Carries motor, gears and output shaft of a finger joint; dry lab, 1,800 a year. Datum: output axis z, x to the tail, y to the back; points as (x, y), mm.

- Motor 14×7 at (18.34, −2.86), face z 1.8, pilot 6, peg 1.2 at 5.3 toward −y.
- Output wheel 14.1 across, z −1.25 to 2.35; bearing 10×2.5 below z −1.4.
- Bushes 3×1.2: (16.81, 2.48), top z 4.7; (11.11, 2.58), top 2.3. Bush 3.5×2.2: (8.13, −2.80), top −1.4, its wheel 10.3 across above z 2.5.
- Covers at z 4.7 and −5.5: M1.6 at (3.4, −8.1), (24.1, 6.1), (24.1, −9.1); 2 mm dowels at (24.3, 3.4), (12.1, −8.7).
- Circuit board below: M1.6 at (6.7, 5.1), (9, −6.3). Lead cover, y 8: M1.6 at x 14, 21, z 0.
- Next link: jaws 11 wide, 8.7 apart, beyond x 26; M2 at (28.6, ±2.8).
- Loads: 2 N m about z; across, up to 10 N m for short moments.

One block holds the motor and the lower seats of every gear axis, so the centre distances don't depend on a joint between parts. I mill it in 7075. The gear side has stepped pockets, each 0.15 mm larger in radius than its wheel. The motor's bore comes from the other side.

The motor's 6 mm pilot hole centres it and a small hole takes its peg; the 14.05 mm bore only leaves room for adhesive. The rear bearing stops on a 0.5 mm lip. Both dowel holes run right through, so the same two pins line up both covers.

For the next link a tenon, 11 mm wide and 8.6 mm thick, grows from the tail. Across its screw holes 10 N m gives 10,000 / 81 = 123 MPa. The price of a short tail is a wall of only 0.6 mm behind the motor. The lead cover's second screw hole is drilled on into the motor's bore.

The part in OpenSCAD (millimetres):

```openscad
// Middle case.

$fn = 96;
eps = 0.01;

PITCH = [[1.6, 0.35], [2, 0.4]];
CLEAR = [[1.6, 1.8], [2, 2.2]];
LEAD_IN = 0.3;
REAM_STOCK = 0.2;
REAM_ROOM = 0.6;
POINT = tan(20);  // height of a 140 degree drill point per radius
BARREL_R = 8;
BELLY_Y = -11;
BELLY_X = 12.6;
WAIST = [9.6, -9.2];
WAIST_R = 2.5;
TAIL_X = 26;
CASE_CORNER = 1.9;
GEAR_SPLIT = 4.7;
REAR_SPLIT = -5.5;
LUG = [3.4, -8.1];
CASE_SCREWS = [
    LUG,
    [TAIL_X - CASE_CORNER, BARREL_R - CASE_CORNER],
    [TAIL_X - CASE_CORNER, BELLY_Y + CASE_CORNER]
];
DOWELS = [[24.3, 3.4], [12.1, -8.7]];
DOWEL_D = 2;
SMALL_LEAD = 0.15;
TENON_END = 30.7;
TENON_W = 11;
TENON_Z = 4.3;
TENON_CORNER = 2.2;
TENON_HOLES = [[28.6, -2.8], [28.6, 2.8]];
BEARING_LIP = 0.5;
SMALL_D = 10;  // rear bearing MR106: 220 N static, 210 N at stall
SMALL_W = 2.5;
REAR_BEARING_Z = -3.9;
BEARING_PRESS = 0.008;  // N7 seat for the rear bearing
LOW_FLOOR = -1.4;
HIGH_FLOOR = 2.3;
GEAR_ROOM = 0.15;
MOTOR_D = 14;
MOTOR_FACE = 1.8;
GLUE_PLAY = 0.05;
MOTOR_PILOT = 6;
MOTOR_PEG = [0, -5.3];
MOTOR_PEG_D = 1.2;
DRIVER_SCREWS = [[6.7, 5.1], [9, -6.3]];
DRIVER_THREAD = 3.8;
BACK_SCREWS_X = [14, 21];
COVER_THREAD = 3.2;
COVER_DRILLING = 5;  // the second screw's tap drill runs out in the motor's seat
MODULES = [0.3, 0.3, 0.3, 0.4];
PINION_TEETH = [7, 8, 8, 9];
WHEEL_TEETH = [30, 30, 33, 34];
SHIFTS = [0.4, 0.4, 0.4, 0.35];  // plus on the pinion, minus on the wheel
TIP_CUT = 0.15;  // modules, off the pinions' tips so that they keep a land
STAGE_ANGLES = [-74, -1, 61, -19];  // from each wheel to its pinion
END_PLAY = 0.05;
BUSH_ROOM = 2.1;
FAST_BUSH = [1.5, 3, 1.2];
SLOW_CASE_BUSH = [2.5, 3.5, 2.2];
BUSH_FLOORS = [GEAR_SPLIT, HIGH_FLOOR];

function polar(radius, angle, about = [0, 0]) = about + radius * [cos(angle), sin(angle)];

function axle(stage) = stage == 4 ? [0, 0] :
    polar(MODULES[stage] * (PINION_TEETH[stage] + WHEEL_TEETH[stage]) / 2, STAGE_ANGLES[stage], axle(stage + 1));

// motor, the three compound gears
MOTOR_AT = axle(0);
ARBORS = [for (stage = [1:3]) axle(stage)];
PEG_AT = MOTOR_AT + MOTOR_PEG;
PINION_TIP = [for (i = [0:3]) MODULES[i] * (PINION_TEETH[i] / 2 + 1 + SHIFTS[i] - TIP_CUT)];
WHEEL_TIP = [for (i = [0:3]) MODULES[i] * (WHEEL_TEETH[i] / 2 + 1 - SHIFTS[i])];

function arc(radius, from, to, about = [0, 0]) =
    let (n = max(1, ceil(abs(to - from) * $fn / 360)))
    [for (i = [0:n]) polar(radius, from + (to - from) * i / n, about)];

// Points of the arc that rounds a corner between its two neighbours.
function fillet(before, corner, after, radius) =
    let (
        u = (before - corner) / norm(before - corner),
        v = (after - corner) / norm(after - corner),
        half = acos(u * v) / 2,
        centre = corner + (u + v) / norm(u + v) * radius / sin(half),
        start = corner + u * radius / tan(half) - centre,
        from = atan2(start[1], start[0])
    )
    arc(radius, from, from - sign(cross(u, v)) * (180 - 2 * half), centre);

// Round hole down from the origin; steps are [diameter, depth] corners.
module hole(steps) {
    last = steps[len(steps) - 1];
    rotate_extrude()
        polygon([
            [0, eps],
            [steps[0][0] / 2, eps],
            for (s = steps) [s[0] / 2, -s[1]],
            if (last[0] > 0) [0, -last[1]]
        ]);
}

module drilled(d, depth, lead = 0) {
    hole([if (lead > 0) [d + 2 * lead, 0], [d, lead], [d, depth]]);
}

// The drilling goes on beyond the reamer and leaves a small shoulder.
module reamed(d, depth, lead) {
    hole([
        [d + 2 * lead, 0], [d, lead], [d, depth],
        [d - REAM_STOCK, depth], [d - REAM_STOCK, depth + REAM_ROOM]
    ]);
}

function tap_core(size) = size - lookup(size, PITCH);

module tapped(size, depth) {
    core = tap_core(size);
    deep = depth + 1.6 * lookup(size, PITCH);  // full depth of the drilling under a blind thread
    hole([[size, 0], [size, depth], [core, depth], [core, deep], [0, deep + POINT * core / 2]]);
}

// The outer ring stops on a shoulder; the relief clears the inner ring.
module bearing_seat(d, depth, relief) {
    lip = round(d - 2 * BEARING_LIP);
    hole([[d + 2 * LEAD_IN, 0], [d, LEAD_IN], [d, depth], [lip, depth], [lip, depth + relief]]);
}

module slab(z0, z1) {
    translate([0, 0, z0])
        linear_extrude(z1 - z0)
            children();
}

module disc(centre, radius) {
    translate(centre)
        circle(radius);
}

// Barrel, straight back, square tail, and a belly that swells round the motor.
module case_outline() {
    run = WAIST - LUG;
    lug_angle = atan2(run[1], run[0]) - acos(CASE_CORNER / norm(run));
    lug_end = polar(CASE_CORNER, lug_angle, LUG);
    slope = acos((BARREL_R - CASE_CORNER) / norm(LUG)) + acos(LUG[0] / norm(LUG));
    belly = [BELLY_X, BELLY_Y];
    tail_low = [TAIL_X, BELLY_Y];
    tail_high = [TAIL_X, BARREL_R];
    polygon(concat(
        arc(BARREL_R, 90, 360 - slope),
        arc(CASE_CORNER, -slope, lug_angle, LUG),
        fillet(lug_end, WAIST, belly, WAIST_R),
        fillet(WAIST, belly, tail_low, WAIST_R),
        fillet(belly, tail_low, tail_high, CASE_CORNER),
        fillet(tail_low, tail_high, [0, BARREL_R], CASE_CORNER)
    ));
}

module tenon_outline(start) {
    hull() {
        translate([start, -TENON_W / 2])
            square([1, TENON_W]);
        for (side = [-1, 1])
            translate([TENON_END - TENON_CORNER, side * (TENON_W / 2 - TENON_CORNER)])
                circle(TENON_CORNER);
    }
}

module middle_case() {
    difference() {
        union() {
            slab(REAR_SPLIT, GEAR_SPLIT) case_outline();
            slab(-TENON_Z, TENON_Z) tenon_outline(TAIL_X - 0.5);
        }

        // gear pockets
        slab(LOW_FLOOR, GEAR_SPLIT + eps) {
            disc([0, 0], WHEEL_TIP[3] + GEAR_ROOM);
            disc(ARBORS[2], PINION_TIP[3] + GEAR_ROOM);
        }
        slab(HIGH_FLOOR, GEAR_SPLIT + eps) {
            disc(ARBORS[2], WHEEL_TIP[2] + GEAR_ROOM);
            disc(ARBORS[1], BUSH_ROOM);
        }

        // rear bearing
        translate([0, 0, LOW_FLOOR])
            bearing_seat(SMALL_D - BEARING_PRESS, SMALL_W, REAR_BEARING_Z - REAR_SPLIT + eps);

        // motor
        translate([MOTOR_AT[0], MOTOR_AT[1], REAR_SPLIT])
            mirror([0, 0, 1])
                drilled(MOTOR_D + GLUE_PLAY, MOTOR_FACE - REAR_SPLIT, LEAD_IN);
        translate([MOTOR_AT[0], MOTOR_AT[1], GEAR_SPLIT])
            drilled(MOTOR_PILOT, GEAR_SPLIT - MOTOR_FACE + eps);
        translate([PEG_AT[0], PEG_AT[1], GEAR_SPLIT])
            drilled(MOTOR_PEG_D, GEAR_SPLIT - MOTOR_FACE + eps);

        // bushes
        for (i = [0:1])
            translate([ARBORS[i][0], ARBORS[i][1], BUSH_FLOORS[i]])
                reamed(FAST_BUSH[1], FAST_BUSH[2] + END_PLAY, SMALL_LEAD);
        translate([ARBORS[2][0], ARBORS[2][1], LOW_FLOOR])
            drilled(SLOW_CASE_BUSH[1], SLOW_CASE_BUSH[2], SMALL_LEAD);

        // dowels and screws
        for (p = DOWELS)
            translate([p[0], p[1], GEAR_SPLIT])
                drilled(DOWEL_D, GEAR_SPLIT - REAR_SPLIT + eps, SMALL_LEAD);
        for (p = CASE_SCREWS)
            translate([p[0], p[1], GEAR_SPLIT])
                drilled(lookup(1.6, CLEAR), GEAR_SPLIT - REAR_SPLIT + eps);
        for (p = TENON_HOLES)
            translate([p[0], p[1], TENON_Z])
                drilled(lookup(2, CLEAR), 2 * TENON_Z + eps);
        for (p = DRIVER_SCREWS)
            translate([p[0], p[1], REAR_SPLIT])
                mirror([0, 0, 1])
                    tapped(1.6, DRIVER_THREAD);
        for (x = BACK_SCREWS_X)
            translate([x, BARREL_R, 0])
                rotate([-90, 0, 0])
                    tapped(1.6, COVER_THREAD);
        translate([BACK_SCREWS_X[1], BARREL_R, 0])
            rotate([-90, 0, 0])
                drilled(tap_core(1.6), COVER_DRILLING);
    }
}

middle_case();
```
